This is the front half of a handheld electronic dispenser's housing, 180 mm long, 8,000 a year; it is wiped with isopropanol, and its end face takes a syringe's thrust, 45 N at stall. Measured from the head end (x), the grip's front (y) and the centre plane (z), it meets the rear half at y 20.5, with screws at x 107 and 157, z ±12, and one at x 4.8; a board 25 wide, tilted 10°, on six screws, behind a 25.5 × 19 window and four keys; a battery pack 60 × 21.4 × 10.7 from x 102, under a cover from x 77 to 171; three contact strips at x 92.5; a cross wall 2.3 thick at x 171; and two 1.6 mm charging pins at y 12, z ±12.8. Two lugs of the charging stand enter sockets in the end face, 3.8 × 1.5 and 1 deep, at y 30.3, z ±13.6. Six 0.6 mm leads and two of 0.8 run behind the battery well. The syringe slides in from the back to the axis y 26: barrel up to 20.8, flange 24 × 3 with a 2 × 1.5 notch toward the front.

The shell has to carry the electronics and also locate a syringe. PC-ABS, injection moulded, gives a tough skin with all seats in one piece. It pulls out along the depth, and one slide forms the end face.

Walls are 1.8 mm; the end plate, which takes the thrust, is 2.2. Its slot is 21 wide for the 20.8 barrel, so a 24 mm flange rests on a ledge 1.5 wide. The nest round the flange has a radius of 12.1, which centres it within 0.1. A nose 1.7 wide enters the notch and sets the syringe's angle. Draft is 1° on the outside, but the ledge under the flange stays square, so that the flange bears flat.

The six board bosses stand along the mould's pull and only their ends follow the board's 10° tilt. Their pilot holes are square to the board, so they slant to the pull and are drilled in a jig afterwards. The window is bonded from inside, behind a bevelled frame that sets its face 1.2 deep. A rib in the battery well keys the pack.

The part in build123d (millimetres):

```python
"""Front shell. Display head, battery well, and the end plate with the syringe's slot."""

import math
from functools import cache
from build123d import *

LENGTH, DEPTH, HEAD_W, GRIP_W, REAR_R, EDGE_R, END_R = 180, 43, 33, 32, 11, 2, 0.6
WALL, DRAFT, RIB_DRAFT = 1.8, 1, 0.6
SEAM = 20.5
SEAM_R = 11
SKIRT_X = 173.3
SKIRT_Y = 38.5
LIP_Y, LIP_END = 19.2, 160  # lap joint of the shells
FACE_Y, FACE_TILT = 0.8, 10
ROWS = [  # x, half width, front, and the front corner's depth and width; the display face cuts off what lies before it
    *[(x, HEAD_W / 2, -30, 17, 9) for x in range(-3, 50, 6)],
    (50, HEAD_W / 2, -29, 17, 9), (54, HEAD_W / 2, -27.5, 17, 9), (57, HEAD_W / 2, -25.5, 17, 9.5), (60, HEAD_W / 2, -22.5, 17, 10),
    (63, HEAD_W / 2, -18.5, 17, 10), (65.5, HEAD_W / 2, -14, 16.5, 10), (67.5, 16.4, -9.5, 15.5, 10), (69, 16.1, -6, 14, 10),
    (71.5, 15.7, -3, 12.5, 10), (75, 15.2, -1, 11, 10), (79, 14.9, -0.1, 10, 10), (83, 14.7, 0, 10, 10), (87, 14.7, 0, 10, 10),
    (91, 15, 0, 10, 10), (95, 15.4, 0, 10, 10), (99, 15.9, 0, 10, 10), (103, GRIP_W / 2, 0, 10, 10)]
SIDES = (1, -1)
SCREW_D = 2
PILOT = 1.6
CLEAR = 2.2
BOSS_D = 4.2
CASE_SCREWS, TOP_SCREW_X = [(x, s * 12) for x in (107, 157) for s in SIDES], 4.8
PANE_U, PANE_L, PANE_W, BEVEL, BEVEL_ANGLE = 23, 25.5, 19, 1.2, 52
KEYS_U = 54
ARROW_OFF = 5
SIDE_KEY_V = 8.2
KEY_PLAY = 0.35
ARROW = [(-3.5, 0), (-3.4, -1.8), (-2.6, -3.1), (0, -2.9), (2.7, -1.7), (3.8, 0), (2.7, 1.7), (0, 2.9), (-2.6, 3.1), (-3.4, 1.8)]
OVAL = [(0, -2.3), (2.5, -2.2), (4.7, -1.8), (5.7, -0.6), (4.7, 1), (2.5, 2), (0, 2.4), (-2.5, 2), (-4.7, 1), (-5.7, -0.6), (-4.7, -1.8), (-2.5, -2.2)]
KEYS = {"up": (KEYS_U - ARROW_OFF, 0, ARROW, 180), "down": (KEYS_U + ARROW_OFF, 0, ARROW, 0),
        "menu": (KEYS_U, SIDE_KEY_V, OVAL, 0), "enter": (KEYS_U, -SIDE_KEY_V, OVAL, 180)}
BOARD_DEEP = 5.8
BOARD_PILOT = 4.6
BOARD_SCREWS = [(u, s * v) for u, v in ((4.8, 9.3), (40.3, 9.3), (63.8, 7.8)) for s in SIDES]
COVER_X = 77
COVER_SLANT = 5.5
COVER_END = 171
COVER_Y = 9.5
COVER_R = 5
RECESS_W = 17
CATCH_X = 175.6
CATCH_Y = 4.6
TONGUE_W = 8
TONGUE_Y = 1.5
PACK_X, PACK_L, CELL_D, FLOOR_Y, WELL_W = 102, 60, 10.7, 13.1, 28.2  # four 2/3 AAA cells
WELL_RIBS, PACK_KEY_Z, PACK_CAP = (120, 143), 9.6, 3  # the key is a rib in the well and a notch in the pack's end cap
LEAF_X = 92.5
LEAF_Y = 15.5
LEAF_W = 4.4
LEAVES = {"plus": 6, "thermistor": 0, "minus": -6}
COMBS = (112, 132, 152)
CODE_PITCH = 1.6
CODE_WIRE_D = 0.6
CHARGE_Z = 8.3
POWER_WIRE_D = 0.8
CONTACT_Y, CONTACT_Z, CONTACT_D, CONTACT_SUNK = 12, 12.8, 3.4, 0.3
CONTACT_HEAD = 0.8
CONTACT_PIN = 1.6
SOCKET_Y, SOCKET_Z, SOCKET_SIZE = 30.3, 13.6, (3.8, 1.5, 1)
AXIS_Y, SLOT_W, PLATE_T, PRONG_Y = 26, 21, 2.2, 40.4
FLANGE_D = 24
FLANGE_T = 3
NEST_PLAY = 0.1
NEST_Z = 9.3
LEDGE_END = 31.5
NOSE_W = 1.7
NOSE_L = 1.3
ABUTMENT_T = 2.3
ABUTMENT_Y = 13
ABUTMENT_X, FLANGE_X = SKIRT_X - ABUTMENT_T, LENGTH - PLATE_T - FLANGE_T
CODE_LEADS = [k - 2.5 for k in range(6)]


def tan(degrees):
    return math.tan(math.radians(degrees))


FACE = Plane((0, FACE_Y, 0), x_dir=(1, -tan(FACE_TILT), 0), z_dir=(tan(FACE_TILT), 1, 0))
LOW = (Align.CENTER, Align.CENTER, Align.MIN)


def on_face(u, w=0):
    return tuple(FACE.from_local_coords((u, 0, w)))[:2]


def across(points, width=50):
    """A side profile (x, y), drawn out across the body."""
    return Solid.extrude(Face(Wire.make_polygon([(x, y, -width / 2) for x, y in points])), (0, 0, width))


def rib(x0, x1, z, width, tip, root, draft=RIB_DRAFT):
    """A block along Y that has its sizes at the tip and grows toward its root."""
    high = abs(root - tip)
    grow = high * tan(draft)
    wedge = Solid.make_wedge(x1 - x0, high, width, -grow, -grow, x1 - x0 + grow, width + grow)
    return Pos(x0, tip, z) * Rot(X=180 * (root < tip)) * Pos(0, 0, -width / 2) * wedge


def post(x, z, d, tip, root, draft=RIB_DRAFT):
    """The same, round; without draft, a hole."""
    high, plane = abs(root - tip), Plane((x, tip, z), z_dir=(0, root - tip, 0))
    return Solid.make_cone(d / 2, d / 2 + high * tan(draft), high, plane) if draft else Solid.make_cylinder(d / 2, high, plane)


def side_boss(x, z, tip, root):
    """A screw boss that is joined fully to the side wall."""
    return [post(x, z, 2 * SCREW_D, tip, root), rib(x - 1.5, x + 1.5, z * 1.2, 3, tip, root)]


def section(x, half, front, deep, wide, rear, radius):
    """The outline across the body: round corners, and sides that lean in from the seam."""
    edges, widest = [], SEAM + 0.1
    for s in SIDES:
        def point(y, inward=0):
            return Vector(x, y, s * (half - tan(DRAFT) * abs(y - widest) - inward))
        corners = [point(front, wide), point(front), point(front + deep)], [point(rear - radius), point(rear), point(rear, radius)]
        edges += [Edge.make_bezier(*corner, weights=[1, 0.71, 1]) for corner in corners]
        edges += [Edge.make_line(corners[0][2], point(widest)), Edge.make_line(point(widest), corners[1][0])]
    return Wire(edges + [Edge.make_line(p, (x, p.Y, -p.Z)) for p in (corners[0][0], corners[1][2])])


@cache
def hull(under=0):
    """The body's skin, or the surface that lies so far under it."""
    wires = []
    for k, (x, half, front, deep, wide) in enumerate(ROWS):
        a, b = ROWS[max(k - 1, 0)], ROWS[min(k + 1, len(ROWS) - 1)]
        slope = math.atan2(b[2] - a[2], b[0] - a[0])
        radius = REAR_R + 2 * half - GRIP_W  # keeps the back's edge straight past the waist
        wires.append(section(x - under * math.sin(slope), half - under, front + under * math.cos(slope), deep - under, wide - under, DEPTH - under, radius - under))
    return Solid.make_loft(wires).fuse(Solid.extrude(Face(wires[-1]), (LENGTH + 2 - ROWS[-1][0], 0, 0)))


def lap(under, end, y):
    """What lies inside the lap joint."""
    with BuildPart() as inside:
        add(hull(under))
        add(across([(under, LIP_Y), (end, LIP_Y), (end, y), (under, y)]), mode=Mode.INTERSECT)
        fillet(inside.faces().sort_by(Axis.X)[0].edges().filter_by(lambda e: abs(e.center().Z) > 10), EDGE_R - under)
    return inside.part


def behind_seam(gap=0):
    """All that lies on the rear shell's side of the seam."""
    with BuildPart() as zone:
        with BuildSketch():
            Polygon((-9, SEAM + gap), (SKIRT_X - 0.6 - gap, SEAM + gap), (SKIRT_X + 1 - gap, 60), (-9, 60), align=None)
            fillet(vertices().sort_by_distance((SKIRT_X, SEAM, 0))[0], SEAM_R - gap)
        extrude(amount=25, both=True)
    return zone.part


def cover_zone(gap=0, end_gap=0):
    """All that lies on the cover's side of its joint."""
    end = COVER_END - end_gap
    with BuildPart() as zone:
        with BuildSketch():
            Polygon((COVER_X - COVER_SLANT + gap, -COVER_Y), (end + 0.5, -COVER_Y), (end - 0.3, COVER_Y), (COVER_X + COVER_SLANT + gap, COVER_Y), align=None)
            fillet(vertices().group_by(Axis.Y)[-1], COVER_R)
        extrude(amount=25, both=True)
    return zone.part


def front_hollows():
    """The cover's seat, the battery well and the finger recess at the latch."""
    ribs = [rib(x, x + 1.2, s * (CELL_D + 2.4), 5, COVER_Y - 1, FLOOR_Y) for x in WELL_RIBS for s in SIDES]
    well = rib(PACK_X - 0.8, PACK_X + PACK_L, 0, WELL_W - 0.1, FLOOR_Y, COVER_Y - 0.5, 3).cut(*ribs)
    with BuildPart() as scoop:
        with BuildSketch():
            with BuildLine():
                ramp = SagittaArc((CATCH_X, CATCH_Y - 1.3), (LENGTH + 1, -0.8), 0.5)
                Polyline(ramp @ 0, (CATCH_X, CATCH_Y), (COVER_END - 2, CATCH_Y), (COVER_END - 2, -2), (LENGTH + 1, -2), ramp @ 1)
            make_face()
        extrude(amount=RECESS_W, both=True)
    return [cover_zone(), well, scoop.part & rib(COVER_END - 3, LENGTH + 2, 0, RECESS_W, CATCH_Y + 1, -3)]


def key_outline(u, v, points, turn, grow=0):
    spline = Edge.make_spline([Vector(p) * (1 + grow / Vector(p).length) for p in points], periodic=True)
    return Pos(u, v) * Rot(Z=turn) * Face(Wire([spline]))


def end_holes():
    """Seats of the charging contacts, and the two sockets for the stand's lugs."""
    with BuildPart() as holes:
        with Locations(*[Plane((LENGTH, CONTACT_Y, s * CONTACT_Z), z_dir=(-1, 0, 0)) for s in SIDES]):
            Cylinder(CONTACT_D / 2 + 0.1, CONTACT_SUNK + CONTACT_HEAD, align=LOW)
            Cylinder(CONTACT_PIN / 2 - 0.007, LENGTH - SKIRT_X, align=LOW)
            with Locations((0, 0, CONTACT_SUNK + CONTACT_HEAD)):  # lead-in
                Cone(CONTACT_PIN / 2 + 0.3, CONTACT_PIN / 2 - 0.1, 0.7, align=LOW)
        with Locations(*[Plane((LENGTH, SOCKET_Y, s * SOCKET_Z), x_dir=(0, 1, 0), z_dir=(-1, 0, 0)) for s in SIDES]):
            Box(*SOCKET_SIZE, align=LOW)
    return holes.part


def front_room():
    """The hollow of the front shell, less its bosses and ribs."""
    ramp, floor, plate = COVER_X - 2.2, FLOOR_Y + WALL, LENGTH - PLATE_T
    deck, well = COVER_Y + WALL, (PACK_X - 0.8 - WALL, PACK_X + PACK_L + WALL)
    with BuildPart() as room:
        add(hull(WALL))
        add(across([(WALL - 0.1, 26), on_face(WALL + 0.1, WALL), on_face(69, WALL), (ramp - COVER_SLANT / 2, -COVER_Y / 2), (ramp + COVER_SLANT * deck / COVER_Y, deck),
                    (well[0] - 0.1, deck), (well[0], floor), (well[1], floor), (well[1] + 0.1, deck), (COVER_END - 1.6, deck), (COVER_END - 1.5, -1),
                    (plate - 0.35, -1), (plate - 0.08, AXIS_Y)]), mode=Mode.INTERSECT)
        inside = [post(TOP_SCREW_X, 0, BOSS_D, 27, -2), rib(0, TOP_SCREW_X, 0, 3, 27, -2), rib(COVER_END - 0.5, LENGTH, 0, RECESS_W + 2.6, CATCH_Y, -2)]
        inside += [split(post(on_face(u, BOARD_DEEP - 1.5)[0], -v, 4, 9, -9), FACE.offset(BOARD_DEEP), Keep.BOTTOM, Mode.PRIVATE) for u, v in BOARD_SCREWS]
        inside += [shape for x, z in CASE_SCREWS for shape in side_boss(x, z, LIP_Y + 1, FLOOR_Y)]
        for s in SIDES:
            inside += [rib(ABUTMENT_X - 1.3, ABUTMENT_X - 0.08, s * 15.1, 4, LIP_Y + 1, 0),  # groove and seat for the cross wall, here called abutment
                       rib(ABUTMENT_X + 0.3, SKIRT_X, s * (RECESS_W / 2 + 0.7), 1, ABUTMENT_Y, 0),
                       rib(SKIRT_X + 0.3, LENGTH, s * (FLANGE_D / 2 + 3.55), 6, 27, 0),  # flange guide
                       rib(LENGTH - 4, LENGTH, s * (CONTACT_Z + 1), 5.2, CONTACT_Y + 1.8, 0),
                       rib(FLANGE_X + 0.2, LENGTH, s * NEST_Z, 1.1, SEAM, 0)]  # cheek of the flange's nest
        inside += [post(LEAF_X, z, BOSS_D, LEAF_Y, COVER_Y) for z in LEAVES.values()]
        leads = [(k * CODE_PITCH, CODE_WIRE_D) for k in CODE_LEADS] + [(s * CHARGE_Z, POWER_WIRE_D) for s in SIDES]
        slots = [rib(*well, z, d - 0.1, floor, SEAM, 0) for z, d in leads]
        inside += [rib(x, x + 1.2, 0, 2 * CHARGE_Z + 3, floor + 1.5, FLOOR_Y).cut(*slots) for x in COMBS]  # pinch the leads, and stay low to leave room behind them
        add(inside, mode=Mode.SUBTRACT)
    return room.part


drilled = True

plate = LENGTH - PLATE_T
with BuildPart() as shell:
    add(hull())
    add(across([(-0.1, 26), on_face(0.4), on_face(80), (LENGTH, -20), (LENGTH, PRONG_Y),
                (plate + 0.1, PRONG_Y), (plate + 0.1, SKIRT_Y), (SKIRT_X - 9, SKIRT_Y), (SKIRT_X - 9, 26)]), mode=Mode.INTERSECT)
    add(behind_seam(), mode=Mode.SUBTRACT)
    fillet({e for f in shell.faces().filter_by(GeomType.PLANE) if f.center().X < 50 and f.normal_at().X < -0.1 for e in f.edges() if e.center().Y < SEAM - 1}, EDGE_R)
    fillet(shell.faces().sort_by(Axis.X)[-1].edges(), END_R)
    add(front_room(), mode=Mode.SUBTRACT)
    add(lap(WALL / 2 - 0.06, LIP_END + 0.2, 22), mode=Mode.SUBTRACT)
    add(rib(LIP_END, SKIRT_X + 0.35, 0, GRIP_W - 3.3, LIP_Y, DEPTH), mode=Mode.SUBTRACT)
    add(rib(SKIRT_X - 1, plate - 0.3, 0, FLANGE_D + 1.2, AXIS_Y - 0.5, 44), mode=Mode.SUBTRACT)
    with BuildSketch(Plane.YZ.offset(FLANGE_X)):  # nest: a flat ledge and cheeks that centre the flange on the syringe's axis
        with Locations((AXIS_Y, 0)):
            Circle(FLANGE_D / 2 + NEST_PLAY)
        Polygon((AXIS_Y - 1, -FLANGE_D / 2 - 0.65), (DEPTH, -FLANGE_D / 2 - 0.85), (DEPTH, FLANGE_D / 2 + 0.85), (AXIS_Y - 1, FLANGE_D / 2 + 0.65), align=None)
    ledge = across([(SKIRT_X, 0), (plate, 0), (plate, LEDGE_END), (plate + 0.3, DEPTH), (SKIRT_X, DEPTH)])  # square under the flange, drafted behind it
    add(extrude(amount=FLANGE_T + 1, mode=Mode.PRIVATE) & ledge, mode=Mode.SUBTRACT)
    nose = rib(plate - 1.1, plate + 0.5, 0, NOSE_W, AXIS_Y - FLANGE_D / 2 + NOSE_L, CATCH_Y - 0.5)  # enters the flange's notch and sets the syringe's angle
    add(nose.chamfer(0.5, None, nose.edges().group_by(Axis.Y)[-1].filter_by(Axis.X)))
    add(front_hollows(), mode=Mode.SUBTRACT)
    add(rib(PACK_X - 1.5, PACK_X + PACK_CAP - 0.4, PACK_KEY_Z, 1.2, COVER_Y - 3, FLOOR_Y + 0.5))  # keys the pack
    with BuildSketch(Plane.YZ.offset(plate - 0.5)):  # slot for the syringe barrel
        with Locations((AXIS_Y, 0)):
            Circle(SLOT_W / 2)
        Polygon((AXIS_Y, -SLOT_W / 2), (DEPTH, -SLOT_W / 2 - 0.4), (DEPTH, SLOT_W / 2 + 0.4), (AXIS_Y, SLOT_W / 2), align=None)
    extrude(amount=3, mode=Mode.SUBTRACT)
    add(end_holes(), mode=Mode.SUBTRACT)
    with BuildSketch(FACE.offset(BEVEL)) as pane:
        with Locations((PANE_U, 0)):
            RectangleRounded(PANE_L, PANE_W, 0.6)
    extrude(amount=-2, taper=-BEVEL_ANGLE, mode=Mode.SUBTRACT)
    extrude(pane.sketch, amount=1, mode=Mode.SUBTRACT)
    for key in KEYS.values():
        extrude(FACE.offset(WALL / 2) * key_outline(*key, KEY_PLAY), amount=1.5, dir=(0, 1, 0), both=True, mode=Mode.SUBTRACT)
    if drilled:
        add([FACE * Pos(u, v, BOARD_DEEP - BOARD_PILOT) * Solid.make_cylinder(PILOT / 2, BOARD_DEEP) for u, v in BOARD_SCREWS], mode=Mode.SUBTRACT)
    add([post(x, z, CLEAR, FLOOR_Y - 0.1, SEAM) for x, z in CASE_SCREWS] + [post(TOP_SCREW_X, 0, PILOT - 0.25, 7, SEAM)], mode=Mode.SUBTRACT)
    add([rib(COVER_X - 4, COVER_X + 3, 0, TONGUE_W + 0.4, TONGUE_Y - 0.1, FLOOR_Y),  # notch and window for the cover's tongue
         rib(COVER_X - 0.2, COVER_X + 2, 0, TONGUE_W + 0.3, -2, 2)], mode=Mode.SUBTRACT)
    for z in LEAVES.values():
        add([post(LEAF_X, z, PILOT, COVER_Y - 1, SEAM, 0), rib(LEAF_X + 5, PACK_X - 0.5, z, LEAF_W + 0.4, COVER_Y - 1, LEAF_Y + 1)], mode=Mode.SUBTRACT)

result = shell.part
```
